Job: close the rear end of a palletizing station's welded base and carry the air regulator. One per station, 150 a year.

All positions are x from the centre plane and z from the floor. The side covers that end here have this outer profile: upright at x = ±293 from z = 9 to 115, then sloping in to x = ±212 at z = 161. Two frame rails, 50 wide and 150 high, butt against the inside at x = ±180, from z = 8 to 158. So does a flat 3 mm cover between them, 293 mm wide, top at z = 161.

The regulator weighs 0.4 kg and hangs outside on two M5 screws at x = −42 and +22, z = 146. Allow for a 100 N tug on its hose. The inside cannot be reached after welding.

A flat plate is enough, since every neighbour ends in the same plane. It is laser-cut from 3 mm S235 and needs no folds.

Its outline follows the covers' outer profile, so their ends butt against it and the corner can be welded. The rails are welded to its inner face, which ties both sides of the base together. The lower edge lies at z = 9, level with the covers' lower edges.

The regulator's screws need threads, but nobody can hold a nut inside. Two 6.4 mm holes therefore take M5 nuts pressed in from the inner face before welding. They sit 64 mm apart, 15 mm below the top edge. A tug on the hose pulls each nut against the plate, not out of it.

CAD program (OpenSCAD, mm):

```openscad
/* Tail plate, drawn flat: x is the station's x, positive to the left as seen from behind, and y is the height above the floor.
The outer face lies on z = 0, the inner face, which takes the nuts, on z = 3. */

$fn = 96;
eps = 0.01;

CLINCH_5 = 6.4;  // self-clinching nuts: hole
PLATE = 3;
BASE_HALF = 293;
BASE_TOP = 161;
SHOULDER_X = 212;
SHOULDER_Z = 115;
SKIRT_Z = 9;
REGULATOR_AT = [-10, 116];

BASE_SECTION = [
    [-BASE_HALF, SKIRT_Z],
    [BASE_HALF, SKIRT_Z],
    [BASE_HALF, SHOULDER_Z],
    [SHOULDER_X, BASE_TOP],
    [-SHOULDER_X, BASE_TOP],
    [-BASE_HALF, SHOULDER_Z]
];


// A drilled hole, down from the origin.
module plain(d, depth) {
    translate([0, 0, -depth - eps])
        cylinder(d = d, h = depth + 2 * eps);
}

module air_screws() {
    for (k = [-1, 1])
        translate([k * 32, 30, 0])
            children();
}


difference() {
    linear_extrude(PLATE)
        polygon(BASE_SECTION);
    translate([REGULATOR_AT.x, REGULATOR_AT.y, PLATE])
        air_screws()
            plain(CLINCH_5, PLATE);
}
```
